A 400 W servo motor needs 100,000 boxes a year to cover the place where its power lead enters the housing, keep out water jets, and stop any pull, push or twist on the lead before it reaches the soldered cores. The box sits on a 36 mm wide flat and may rise 15 mm; from its centre, with x toward the shaft end, two M2.5 threads, which lead inside and so take self-sealing screws with an O-ring under the head, lie at x -2.5, y ±8, a window 14 mm across and 6 mm along x at x -8, and an earth terminal 4.7 mm high at x 3.4, y 6.9. The 6.6 mm lead leaves along x through a rubber grommet 1 mm thick when squeezed, carries a crimped ferrule with a flange 8.4 mm square and 0.8 mm thick, and goes in from below; a 1 mm rubber gasket, to be squeezed by a fifth, lies under the rim, and the housing reaches 100 °C.

Live parts inside and a warm housing below call for a stiff, flame-retardant insulator: PA6-GF30 V0, injection-moulded in a mould that parts at the rim.

The box is 27 by 25 mm and 11.5 mm high. Its outside leans in by 6.5 degrees and its inside by 1.5, so the wall goes from 2.4 mm at the rim to 1.5 mm near the 1.6 mm roof.

The lead's axis is 5 mm above the rim. An arch of 4.3 mm radius, open below, takes lead and grommet. Behind it two forked walls, 1 mm thick, form a pocket 1 mm long and 8.6 mm wide. The ferrule's flange drops in from below and can't slide or turn.

Feet 0.8 mm high round the screws stop the gasket's squeeze at a fifth. Screw seats lie 8 mm above the rim in nooks open to the sides, so 2.1 mm heads stay below the box's top. On the gasket the box rises 12.3 mm.

The model, in FreeCAD:

```python
"""Power box; z = 0 is its rim, 0.8 mm above the housing's flat."""

import math
import FreeCAD as App
import Part
from FreeCAD import Vector

M25_CLEAR = 2.9
LEAD_IN, BREAK = 0.5, 0.3  # how far the stop and the arch's cut run past the wall's inner face; gap from that face to the grommet's lip
GATE_W, GATE_H = 2, 1.1  # land for a moulding's gate
BOX_W, BOX_H, BOX_CORNER, BOX_EDGE, BOX_SCREW_Y, BOX_SINK_R, CABLE_H = 25, 11.5, 2.4, 0.7, 8, 2.9, 5
BOX_WALL, BOX_ROOF, BOX_INNER_DRAFT, BOX_BOSS_R, BOX_SKIN = 2.4, 1.6, 1.5, 2.7, 1.1
POWER_BOX_L = 27
POWER_BOX_DRAFT = 6.5
POWER_SCREW_X = -2.5
POWER_SEAT_H = 8
POWER_CABLE_D = 6.6
GASKET_SET = 0.8
BOX_FOOT_D = 4.8
FERRULE_WALL = 0.4
FERRULE_RIM = 0.9
FERRULE_T = 0.8
STOP_T, STOP_FOOT, STOP_PLAY, STOP_DRAFT = 1, 0.6, 0.1, 0.5  # pocket for the ferrule's square flange
GROMMET_WALL = 1
GROMMET_T = 1.2
FERRULE_X = -BREAK - GROMMET_T - STOP_T - 2 * STOP_PLAY
UP = Vector(0, 0, 1)


def tan(angle):
    return math.tan(math.radians(angle))


def drafted(profile, z, height, draft):
    """A solid from profile(0) at z to the same profile, drawn in by the draft, at z + height."""
    start = profile(0)
    start.translate(Vector(0, 0, z))
    end = profile(-abs(height) * tan(draft))
    end.translate(Vector(0, 0, z + height))
    return Part.makeLoft([start, end], True, True)


def gate_land(x):
    """A small flat at the foot of a moulding's wall, where its gate is cut off."""
    return Part.makeBox(1, GATE_W, GATE_H, Vector(x, -GATE_W / 2, 0))


POWER_SCREWS = [(POWER_SCREW_X, -BOX_SCREW_Y), (POWER_SCREW_X, BOX_SCREW_Y)]


def power_box_outline(inset=0, grow=0):
    """The box's rounded outline; grow moves its sides out and keeps the corners' centres."""
    r = (0.8 if inset else BOX_CORNER) + grow
    x, y = POWER_BOX_L / 2 - inset + grow, BOX_W / 2 - inset + grow
    cx, cy = x - r, y - r
    return Part.Wire([
        Part.makeLine(Vector(x, -cy, 0), Vector(x, cy, 0)),
        Part.makeCircle(r, Vector(cx, cy, 0), UP, 0, 90),
        Part.makeLine(Vector(cx, y, 0), Vector(-cx, y, 0)),
        Part.makeCircle(r, Vector(-cx, cy, 0), UP, 90, 180),
        Part.makeLine(Vector(-x, cy, 0), Vector(-x, -cy, 0)),
        Part.makeCircle(r, Vector(-cx, -cy, 0), UP, 180, 270),
        Part.makeLine(Vector(-cx, -y, 0), Vector(cx, -y, 0)),
        Part.makeCircle(r, Vector(cx, -cy, 0), UP, 270, 360),
    ])


POWER_EXIT = POWER_BOX_L / 2 - BOX_WALL


def arch(radius, x, length):
    """An arch round the cable, from x along the cable."""
    spread = radius + CABLE_H * tan(3)
    right, left = Vector(x, radius, CABLE_H), Vector(x, -radius, CABLE_H)
    crown = Part.Arc(right, Vector(x, 0, CABLE_H + radius), left).toShape()
    legs = Part.makePolygon([left, Vector(x, -spread, 0), Vector(x, spread, 0), right])
    return Part.Face(Part.Wire([crown] + legs.Edges)).extrude(Vector(length, 0, 0))


def slot_outline(x, low, high, r):
    return Part.Wire([
        Part.makeLine(Vector(x + r, low, 0), Vector(x + r, high, 0)),
        Part.makeCircle(r, Vector(x, high, 0), UP, 0, 180),
        Part.makeLine(Vector(x - r, high, 0), Vector(x - r, low, 0)),
        Part.makeCircle(r, Vector(x, low, 0), UP, 180, 360),
    ])


def box_nooks(screws, radius, z, draft):
    """A nook round each screw, open to the side wall."""
    nooks = []
    for x, y in screws:
        low, high = sorted((y, y + math.copysign(4 * BOX_SINK_R, y)))
        nooks.append(drafted(lambda grow: slot_outline(x, low, high, radius + grow), z, BOX_H, draft))
    return nooks


def box_outside(draft):
    outside = drafted(lambda grow: power_box_outline(0, grow), 0, BOX_H, draft)
    top = [e for e in outside.Edges if e.CenterOfMass.z > BOX_H - 0.001]
    return outside.makeFillet(BOX_EDGE, top)


def box_room(screws, seat):
    """The inside of a box, less its screw bosses."""
    room = drafted(lambda grow: power_box_outline(BOX_WALL, grow), 0, BOX_H - BOX_ROOF, BOX_INNER_DRAFT)
    for nook in box_nooks(screws, BOX_BOSS_R, 0, -1):
        room = room.cut(nook)
    for nook in box_nooks(screws, BOX_SINK_R + BOX_SKIN, seat - BOX_ROOF, -1):
        room = room.cut(nook)
    return room


def cable_stop(way_out, cable):
    """A forked cross wall with a pocket behind it: the ferrule's square flange can't be pulled, pushed or turned."""
    side, slot, height = cable + 2 * (FERRULE_RIM + STOP_PLAY), FERRULE_T + 2 * STOP_PLAY, BOX_H - BOX_ROOF - STOP_FOOT
    middle = way_out + FERRULE_X - FERRULE_T / 2

    def walls(grow):
        back = middle - slot / 2 - STOP_T - grow
        cross = middle + slot / 2 - grow
        front = middle + slot / 2 + STOP_T + grow
        y, end = (side + 3 * STOP_T) / 2 + grow, BOX_W / 2 + grow
        points = [(front, -end), (front, end), (cross, end), (cross, y), (back, y), (back, -y), (cross, -y), (cross, -end)]
        return Part.makePolygon([Vector(px, py, 0) for px, py in points + points[:1]])

    def pocket(grow):
        x, y = slot / 2 + grow, side / 2 + grow
        points = [(x, -y), (x, y), (-x, y), (-x, -y), (x, -y)]
        return Part.makePolygon([Vector(middle + px, py, 0) for px, py in points])

    stop = drafted(walls, STOP_FOOT, height + BOX_ROOF / 2, -STOP_DRAFT)
    stop = stop.cut(drafted(pocket, STOP_FOOT + height, -height, -STOP_DRAFT))
    for radius, way in ((cable / 2, 1), (cable / 2 + FERRULE_WALL, -1)):
        stop = stop.cut(arch(radius + STOP_PLAY, middle, 2 * STOP_T * way))
    return stop.common(Part.Face(power_box_outline(BOX_WALL - LEAD_IN)).extrude(Vector(0, 0, BOX_H)))


box = box_outside(POWER_BOX_DRAFT)
box = box.fuse(gate_land(-POWER_BOX_L / 2)).removeSplitter()
box = box.cut(box_room(POWER_SCREWS, POWER_SEAT_H))
box = box.fuse(cable_stop(POWER_EXIT, POWER_CABLE_D)).removeSplitter()
for nook in box_nooks(POWER_SCREWS, BOX_SINK_R, POWER_SEAT_H, -2):
    box = box.cut(nook)
box = box.cut(arch(POWER_CABLE_D / 2 + GROMMET_WALL, POWER_EXIT + BOX_W / 4, -(BOX_W / 4 + LEAD_IN)))
for x, y in POWER_SCREWS:
    foot = Vector(x, y, -GASKET_SET)
    box = box.fuse(Part.makeCylinder(BOX_FOOT_D / 2, GASKET_SET, foot))
    box = box.cut(Part.makeCone(M25_CLEAR / 2 + 0.08, M25_CLEAR / 2, POWER_SEAT_H + GASKET_SET, foot))

result = box.removeSplitter()
Part.show(result)
```
